The bridge of a benchtop soldering robot is 500 mm wide and 120 mm high. Behind its beam hang a motor and the harness, which need a cover that comes off for service.

Datum: the middle of the bridge's upper rear edge, with x sideways and distances forward and down.

- Beam cap, 1.5 mm down: M4 threads at x = ±70 and ±205, 69 mm forward.
- Beam foot, 1.5 mm forward: M4 threads at x = ±60 and ±180, 113.5 mm down. The foot closes the underside.
- Motor: its rear end is 22 mm forward.
- The front cover's end walls start 70 mm forward, and a top strip 77 mm forward.
- A harness leaves upward at x = -170, 41.5 mm forward, in a grommet for a 35 mm hole.
- A cable chain's fixed end is screwed on top with two M4 at x = -142, 33.5 and 49.5 mm forward. Chain and cables weigh under 1 kg.
- 300 a year.

Rear, top and both ends have to be closed, and the beam's foot does the rest. So the cover is a pan with three folded walls, laser cut from 1.5 mm DC01 and powder coated. The top reaches 76.7 mm forward and the ends 69.7 mm, each 0.3 mm short of its neighbour.

Four M4 screws go down into the beam's cap and four go in from behind, all through 4.5 mm holes. With these out and the chain's end freed, a cover with a closed harness hole would still hang on the harness: six cables would have to be unplugged and drawn out through it. So a slot 8 mm wide runs from that hole to the top's front edge, and the grommet is cut through in line with it. The cables, 5 mm thick at most, slip out one by one as the cover is drawn back, and the motor lies open. In place, the beam's cap lies under the slot, all but the 4 mm next to the hole. The end walls need no screws of their own, because the fold holds them.

The chain's end stands on the top between the rear fold and the beam's cap, where nothing lies under the sheet to take a thread. Two 5.4 mm holes there take press-in M4 nuts. The 35 mm harness hole lies 28 mm beside them, so the cables turn straight into the chain.

The part in CadQuery (millimetres):

```python
"""Bridge rear cover. From the middle of its upper rear edge."""

import cadquery as cq

SHEET, BEND_R, SEAM = 1.5, 1.5, 0.3
BEND = SHEET + BEND_R
CLEAR = {2: 2.4, 3: 3.4, 4: 4.5, 5: 5.5, 6: 6.6, 8: 9}
CLINCH_HOLE = {3: 4.2, 4: 5.4}
BASE_W = 500
BASE_D = 535
INNER_Y = BASE_D - SHEET
COLUMN_D = 80
COLUMN_Y = INNER_Y - COLUMN_D / 2
BRIDGE_Y, BRIDGE_H = 410, 120
BEAM_FOOT_T = 10
FRONT_COVER_D = 55
TOP_STRIP_Y = (429.8, 458)
TOP_SCREW_X, TOP_SCREW_Y = (-205, -70, 70, 205), (451, 466)
BRIDGE_REAR_SCREW_X = (-180, -60, 60, 180)
BRIDGE_REAR_SCREW_Z = SHEET + BEAM_FOOT_T / 2 - BRIDGE_H
CHAIN_AT = (-124, COLUMN_Y - BASE_D)
CHAIN_SCREWS = [(-18, -8), (-18, 8)]
BRIDGE_GROMMET = (-170, COLUMN_Y - BASE_D)
GROMMET_HOLE = 35
HARNESS_SLOT = 8  # passes the cables one by one; the grommet is cut in line with it


def block(xs, ys, zs):
    return cq.Workplane("XY").box(
        xs[1] - xs[0], ys[1] - ys[0], zs[1] - zs[0], centered=False
    ).translate((xs[0], ys[0], zs[0]))


half = BASE_W / 2
ends = BASE_D - BRIDGE_Y - FRONT_COVER_D - SEAM
top = BASE_D - TOP_STRIP_Y[1] - SEAM
wall_start = -(BEND + SHEET)

# rear panel with its two end walls
cover = (
    block((-half, half), (-ends, 0), (-BRIDGE_H, -BEND))
    .edges("|Z and >Y").fillet(BEND)
    .faces("<Y or <Z or >Z").shell(-SHEET)
)

# rear panel with its top wall
cover = cover.union(
    block((-half + BEND, half - BEND), (-top, 0), (-BRIDGE_H, 0))
    .edges("|X and >Y and >Z").fillet(BEND)
    .faces("<Y or <Z or <X or >X").shell(-SHEET)
)

# the end walls close the corners
inside = half - SHEET
cover = (
    cover
    .union(block((-half, -inside), (-ends, wall_start), (-BRIDGE_H, 0)))
    .union(block((inside, half), (-ends, wall_start), (-BRIDGE_H, 0)))
    .union(block((-inside + SEAM, inside - SEAM), (-top, wall_start), (-SHEET, 0)))
)

# screw holes, grommet and cable chain holes in the top
upper = cq.Workplane("XY")
cover = (
    cover
    .copyWorkplane(upper)
    .pushPoints([(x, TOP_SCREW_Y[1] - BASE_D) for x in TOP_SCREW_X])
    .hole(CLEAR[4], SHEET)
    .copyWorkplane(upper)
    .pushPoints([BRIDGE_GROMMET])
    .hole(GROMMET_HOLE, SHEET)
    .copyWorkplane(upper)
    .pushPoints([(CHAIN_AT[0] + x, CHAIN_AT[1] + y) for x, y in CHAIN_SCREWS])
    .hole(CLINCH_HOLE[4], SHEET)
)

# from the hole out through the front edge
cover = cover.cut(
    block(
        (BRIDGE_GROMMET[0] - HARNESS_SLOT / 2, BRIDGE_GROMMET[0] + HARNESS_SLOT / 2),
        (TOP_STRIP_Y[1] - BASE_D, BRIDGE_GROMMET[1]),
        (-SHEET, 0),
    )
)

# screw holes in the rear
cover = (
    cover
    .copyWorkplane(cq.Workplane("ZX"))
    .pushPoints([(BRIDGE_REAR_SCREW_Z, x) for x in BRIDGE_REAR_SCREW_X])
    .hole(CLEAR[4], SHEET)
)

result = cover
```
